3,000 a year are wanted of the rear body of a vibrating ant robot, a large oval that should look segmented. It plugs from below into a socket 3.3 mm lengthwise and 3.1 mm across, in a 3 mm plate; the datum is the socket's middle at the plate's top. A circuit board lies 3.5 mm beneath the plate, and both end 7.75 mm behind the datum. Two leads, 0.7 mm thick and side by side, cross under this part and enter a hole in the board 4 mm behind the datum. The desk is 32 mm below and falls away to the rear. There is room for 55 mm of length. The part should weigh no more than 2 g. Hands will knock it, so it must be replaceable without glue. The colour is bright and unpainted, and the tooling budget doesn't stretch to a mould.

A solid oval of this size in 3 mm acrylic would weigh about 3.6 g. Six windows take out about 2 g, and the five curved ribs left between them give the segmented look. The laser cuts windows and outline in one job, from red sheet that needs no paint.

The oval is 30 mm high and ends 50.8 mm behind the datum. Its rim is about 1.6 mm wide and the ribs 2.1 mm. Window corners have 0.25 mm radii.

The root is 3.5 mm high, so plate and board trap it, and a 3.34 mm peg gives a light push fit. Sheet sold as 3 mm can be thicker than the socket's 3.1 mm, so each sheet is gauged, and is cut only if it measures 2.9 to 3.1 mm. The root meets the oval just behind the plate's edge, with 0.7 mm fillets.

An arch of 1.3 mm radius in the root's underside lets the leads through to their hole. It leaves 2.2 mm of height, which is the weak section: a sideways knock at the tail gives 47 mm / (2.2 x 3² / 6 mm³) = 14 MPa per newton, so about 5 N breaks it.

The part in build123d (millimetres):

```python
"""Abdomen, lying flat as it is cut: origin at the socket's middle and the plate's top, +x to the tail, +y up.

Only ABDOMEN_X and RELIEF count from the plate's middle, with +x toward the head.
"""

from build123d import *

SHEET = 3  # red acrylic
GAP = 3.5  # plate to board: the height of the limbs' roots, which are the spacers
SOCKET_L = 3.3
PUSH_FIT = 0.04  # the peg is so much longer than its socket; both are cut from one panel
PEG = SOCKET_L + PUSH_FIT
PEG_H = 2.9  # ends just under the plate's top
PEG_LEAD = 0.3  # lead-in chamfer
ABDOMEN_X = -14
ROOT_TOP, ROOT_BOTTOM = -SHEET, -SHEET - GAP
EGG_Z = -5.1  # the abdomen's middle line; its outlines are half heights from waist to tail
EGG = [(8.6, 0), (10.7, 7.9), (13.7, 11.8), (18.7, 14.3), (25, 15), (31, 14.5), (36, 13.4), (41, 11.4), (46, 8), (49, 4.5), (50.8, 0)]
EGG_INSIDE = [(10.2, 0), (12.1, 7.1), (14.8, 10.6), (19.1, 12.8), (25, 13.4), (30.8, 12.9), (35.5, 11.9), (40.3, 10), (45, 6.8), (47.6, 3.6), (49, 0)]
WAIST, WAIST_R = 9.4, 0.7  # where the root runs into the rim, and the fillets there
RIB_W = 2.1
WINDOW_R = 0.25  # in the windows' corners
RIBS = [(13.5, 19), (20.2, 21.5), (28.8, 35), (38.9, -30), (44.7, -26)]  # place and radius; a plus bows toward the head
ARCH_R = 1.3  # way for the leads under the abdomen's root
RELIEF = (-18, 0)
UNDERSIDE = Plane.XY.offset(-SHEET / 2)  # of a piece that stands on edge, as it lies in the sheet


def root_points(lower_end, upper_end):
    """A limb's root, from its lower end round the peg to its upper end."""
    # it lies flat between plate and board, and is the peg's shoulder
    half, tip = PEG / 2, ROOT_TOP + PEG_H
    crown = [(-half, tip - PEG_LEAD), (PEG_LEAD - half, tip), (half - PEG_LEAD, tip), (half, tip - PEG_LEAD)]
    return [(lower_end, ROOT_BOTTOM), (-half, ROOT_BOTTOM), *crown, (half, ROOT_TOP), (upper_end, ROOT_TOP)]


def egg_points(half_heights):
    """Over the top from waist to tail, and back underneath."""
    return [(x, EGG_Z + h) for x, h in half_heights] + [(x, EGG_Z - h) for x, h in half_heights[-2:0:-1]]


with BuildSketch() as windows:
    with BuildLine():
        Spline(*egg_points(EGG_INSIDE), periodic=True)
    make_face()
    for x, radius in RIBS:
        with BuildSketch(mode=Mode.SUBTRACT):  # a rib: half of a ring
            with Locations((x + radius, EGG_Z)):
                Circle(abs(radius) + RIB_W / 2)
                Circle(abs(radius) - RIB_W / 2, mode=Mode.SUBTRACT)
                Rectangle(2 * abs(radius), 3 * abs(radius), align=(Align.MIN if radius > 0 else Align.MAX, Align.CENTER), mode=Mode.SUBTRACT)
    fillet(windows.vertices().filter_by(lambda v: abs(v.Y - EGG_Z) > RIB_W), WINDOW_R)
with BuildPart() as abdomen:
    with BuildSketch(UNDERSIDE) as face:
        with BuildLine():
            Spline(*egg_points(EGG), periodic=True)
        make_face()
        Polygon(*root_points(WAIST, WAIST)[::-1], align=None)
        fillet(face.vertices().filter_by(lambda v: PEG < v.X < WAIST and v.Y != EGG_Z), WAIST_R)
        add(windows.sketch, mode=Mode.SUBTRACT)
        with Locations((ABDOMEN_X - RELIEF[0], ROOT_BOTTOM)):
            Circle(ARCH_R, mode=Mode.SUBTRACT)
    extrude(amount=SHEET, dir=(0, 0, 1))

result = abdomen.part
```
